Shutting a music box's lid must stop its clockwork. This part carries the lid's 3 mm push down to a spinning governor, and comes back up when the lid opens.

In mm, heights above the governor's horizontal axis, depths from the case's back wall:
- Governor arm: sweeps a 6.4 radius at depths 15.2 to 18.5. The part passes 4.5 beside the axis, so that it can push the arm aside. Shut, its end is at height 2.7; open, it must clear the arm.
- Lower guide: 1.4 hole, heights 5.1 to 9.1, depth 18. Upper guide: 1.5 hole, 25.5 to 26, same depth.
- Fork: 1.6 slot, heights 27.9 to 31.5, depths up to 7.
- A comb ends at height 27.3 below the crossing; a ledge starts at 32.5, with a 2.5 hole at depth 3.2.
- Lid rim: at 38.5 when shut, covering depths up to 5.
- A return spring pushes up with about 1 N, through a collar of 1.2 bore.

The upper end is seen and touched. 50,000 a year.

The push arrives at depth 3.2 and is needed at 18, so the part is a crank. One piece of 1.2 mm wire does it, bent twice on a wire bender. Stainless 304 stays bright where the child touches it, without plating.

The lower leg runs at depth 18 through both guides, with 0.1 and 0.15 mm of room all round. Shut, its end stands at 2.7, inside the arm's circle; 3 mm higher it clears the circle by 0.5.

The crossing has little room. I put it at 28.5, where it stays 0.6 above the comb when shut and 0.4 under the ledge when open. It runs in the fork, which keeps the wire from turning. The upper leg ends at 38.5, under the lid's rim. Cut square, this end would have a sharp edge that can scratch the child's finger, so the edge is rounded to a radius of 0.4.

The bends have a radius of 1.5 at the wire's middle. The spring's 1 N, 14.8 mm off line, bends the wire with 14.8 / 0.17 = 87 MPa, which it bears without a set.

The part in OpenSCAD (millimetres):

```openscad
// Stop wire, as it stands with the lid shut.
//
// x runs up from the winding shaft, which lies 8 below the governor's axis; z is the depth from the back wall.

$fn = 96;

SEAM = 67;
KEY_Z = 20.5;  // the winding shaft's height in the case
WORM_X = 8;
WIRE_D = 1.2;
WIRE_R = 1.5;
WIRE_Z = 18;
WIRE_TOP_Z = 3.2;
END_R = 0.4;  // rounds the upper end, which a child touches
WIRE_X = [WORM_X + 2.7, 36.5, SEAM - KEY_Z];  // tip, crank and top, lid shut

tip = WIRE_X[0];
crank = WIRE_X[1];
top = WIRE_X[2];
eps = 0.01;

// quarter bend about the y axis, from angle a in the xz plane
module bend(x, z, a) {
    translate([x, 0, z])
        rotate([90, 0, 0])
            rotate(a)
                rotate_extrude(angle = 90)
                    translate([WIRE_R, 0])
                        circle(d = WIRE_D);
}

// straight wire along z with its far end rounded
module rounded_end(length) {
    rotate_extrude()
        polygon(concat(
            [[0, -eps], [WIRE_D / 2, -eps]],
            [for (a = [0 : 3.75 : 90])
                [WIRE_D / 2 - END_R + END_R * cos(a), length - END_R + END_R * sin(a)]],
            [[0, length]]
        ));
}

union() {
    translate([tip, 0, WIRE_Z])
        rotate([0, 90, 0])
            cylinder(d = WIRE_D, h = crank - WIRE_R - tip + eps);

    bend(crank - WIRE_R, WIRE_Z - WIRE_R, 0);

    translate([crank, 0, WIRE_TOP_Z + WIRE_R - eps])
        cylinder(d = WIRE_D, h = WIRE_Z - WIRE_TOP_Z - 2 * WIRE_R + 2 * eps);

    bend(crank + WIRE_R, WIRE_TOP_Z + WIRE_R, 180);

    translate([crank + WIRE_R, 0, WIRE_TOP_Z])
        rotate([0, 90, 0])
            rounded_end(top - crank - WIRE_R);
}
```
